In a coffee press, this piece backs a fine mesh and carries the hand's push. Heights are from the mesh's top face.

- A 4 mm threaded rod passes through the centre. A 9 mm spacer presses from above; the mesh's 10 mm eyelet lies below at height 0.
- The open cloth reaches to 38 mm radius. As much of it as possible should filter.
- A soft sealing ring grips the outer edge at 45.8 mm radius, 3.3 mm deep from above. The plate's underside must be at 4 mm there. The ring also fills the room below the edge, in to 38 mm radius.
- Coffee rises through the piece in a 95 mm bore. A clogged mesh can bring 100 N as an even upward pressure.
- 100 °C, food contact, washed by hand.
- 50,000 a year are required.

Lying flat on the cloth, a plate would block it everywhere but at its holes. I make it a shallow cone: flat at the eyelet, then rising 4 mm by 37 mm radius to a flat rim for the ring. The cloth stays free, and the cone is stiffer than a flat disc of the same sheet.

The material is 304 stainless, 0.61 mm thick. I estimate about 100 MPa under the 100 N of pressure, still to be tested.

There are 50 holes of 6.5 mm in rows of 10, 16 and 24, with 1,660 mm² in all, 23 % of the bore. The narrowest web between them is 1.85 mm, three sheet thicknesses, so punching doesn't tear it. The outer row ends at 35.3 mm radius, clear of the ring.

The cone is pressed first and the holes punched afterwards, so they stay round. The centre hole is 4.2 mm for the rod.

CAD program (CadQuery, mm):

```python
"""Filter plate. A shallow cone, which bears the push as a shell and stands clear of the cloth, so that all of this filters."""

import math

import cadquery as cq

SHEET = 0.61
CENTRE_HOLE = 4.2
PLATE_R, CROWN_R, DISH_R, DISH_H, FORM_R = 45.8, 5.5, 37, 4, 2.3  # filter plate
PLATE_HOLE, PLATE_HOLES = 6.5, ((15, 10), (23.5, 16), (32, 24))  # radius and count of each row

slope = math.atan2(DISH_H, DISH_R - CROWN_R)
bend = FORM_R * math.tan(slope / 2)  # from a corner of the underside to the start of its arc
crown_r, dish_r = CROWN_R - bend, DISH_R + bend


def crown_end(radius):
    """Where an arc about the crown's bend centre meets the cone."""
    return crown_r + radius * math.sin(slope), FORM_R - radius * math.cos(slope)


def dish_end(radius):
    """Where an arc about the rim's bend centre meets the cone."""
    return dish_r - radius * math.sin(slope), DISH_H - FORM_R + radius * math.cos(slope)


plate = (
    cq.Workplane("XZ")
    # underside, outward
    .moveTo(0, 0)
    .lineTo(crown_r, 0)
    .tangentArcPoint(crown_end(FORM_R), relative=False)
    .lineTo(*dish_end(FORM_R))
    .tangentArcPoint((dish_r, DISH_H), relative=False)
    .lineTo(PLATE_R, DISH_H)
    # upper side, inward
    .lineTo(PLATE_R, DISH_H + SHEET)
    .lineTo(dish_r, DISH_H + SHEET)
    .tangentArcPoint(dish_end(FORM_R + SHEET), relative=False)
    .lineTo(*crown_end(FORM_R - SHEET))
    .tangentArcPoint((crown_r, SHEET), relative=False)
    .lineTo(0, SHEET)
    .close()
    .revolve(360, (0, 0), (0, 1))
)

holes = cq.Workplane("XY", origin=(0, 0, -5)).circle(CENTRE_HOLE / 2).extrude(20)
for radius, count in PLATE_HOLES:
    holes = holes.add(
        cq.Workplane("XY", origin=(0, 0, -5))
        .polarArray(radius, 0, 360, count)
        .circle(PLATE_HOLE / 2)
        .extrude(20)
    )

for hole in holes.solids().vals():
    plate = plate.cut(cq.Workplane(obj=hole))

result = plate
```
